The sheet-steel housing of a benchtop coil winder needs a flat foot that ties its side and rear walls together and seats them on the milled pads of an iron base. Measured from the housing's middle (x) and front foot line (y), the side walls' inner faces lie at x = ±68 mm, a floor strip ends at y = 24, the 2 mm rear wall's outer face is at y = 102, a motor bracket starts at y = 133, and the base has M6 threads at (±48, 36) and (±35, 109.5). On top go a 0.2 kg transformer with M4 screws at (±26.5, 45) and two cable clips with M4 screws at (±46, 53), a circuit board stands inside the rear wall from 32 mm up, and the wire pulls forward with 20 N at 137.5 mm above the base, on 2,000 machines a year.

The foot must hold threads where no nut can go, because the base lies directly beneath. In 2 mm sheet an M4 screw would find under three turns (2 / 0.7). A 6 mm plate of S235 gives eight, and its edges give the thin walls a firm land to be welded to.

The plate is 136 x 93 mm, filling the space between the side walls. It runs 15 mm past the rear wall, and the rear screws sit in the middle of that toe. There they can be undone from outside, without opening the housing.

The wire's pull tips the housing forward with 20 × 0.1375 = 2.75 N m. Over the 73.5 mm between the screw rows that is 37 N on the rear pair, which is little for M6.

The outline and the 6.6 mm screw holes are laser cut. The four M4 holes are drilled and tapped, and the plate is powder coated with the welded housing.

The model, in build123d:

```python
"""Sole."""

from build123d import *

CLEAR = {3: 3.4, 4: 4.5, 5: 5.5, 6: 6.6}
HOUSING_W = 140
TOE_DEPTH = 117
SHEET = 2
SOLE_T, SOLE_FRONT = 6, 24
WALL_X = HOUSING_W / 2
INNER_X = WALL_X - SHEET
SOLE_SCREWS = [(-48, 36), (48, 36), (-35, 109.5), (35, 109.5)]
TRANSFORMER_Y, TRANSFORMER_SCREWS = 45, 53
P_CLIP_SCREWS = 92
P_CLIP_Y = 53


def grid(pitch, count=(2, 2), centre=(0, 0)):
    """Points in rows about a centre, from the lower left."""
    return [(centre[0] + (i - (count[0] - 1) / 2) * pitch[0], centre[1] + (j - (count[1] - 1) / 2) * pitch[1])
            for j in range(count[1]) for i in range(count[0])]


def mirrored(half):
    """A run of points, then its mirror image back."""
    return half + [(-x, *rest) for x, *rest in half[::-1]]


TRANSFORMER_HOLES = grid((TRANSFORMER_SCREWS, 0), (2, 1), (0, TRANSFORMER_Y))
P_CLIP_HOLES = grid((P_CLIP_SCREWS, 0), (2, 1), (0, P_CLIP_Y))


def outline(points, plane=Plane.XZ):
    """A polygon; a third number rounds that corner. On the XZ plane it is the half section (radius, z) of a turned piece."""
    clockwise = sum((b[0] - a[0]) * (b[1] + a[1]) for a, b in zip(points, points[1:] + points[:1])) > 0
    with BuildSketch(plane) as section:
        Polygon(*[point[:2] for point in (points[::-1] if clockwise else points)], align=None)
        for point in points:
            if len(point) == 3:
                fillet(section.vertices().sort_by_distance((*point[:2], 0))[0], point[2])
    return section.sketch


with BuildPart() as sole:
    extrude(outline(mirrored([(INNER_X, SOLE_FRONT), (INNER_X, TOE_DEPTH)]), Plane.XY), amount=SOLE_T)
    with Locations(*SOLE_SCREWS):
        Hole(CLEAR[6] / 2)
    with Locations(*TRANSFORMER_HOLES, *P_CLIP_HOLES):
        Hole(4 / 2)  # M4

result = sole.part
```
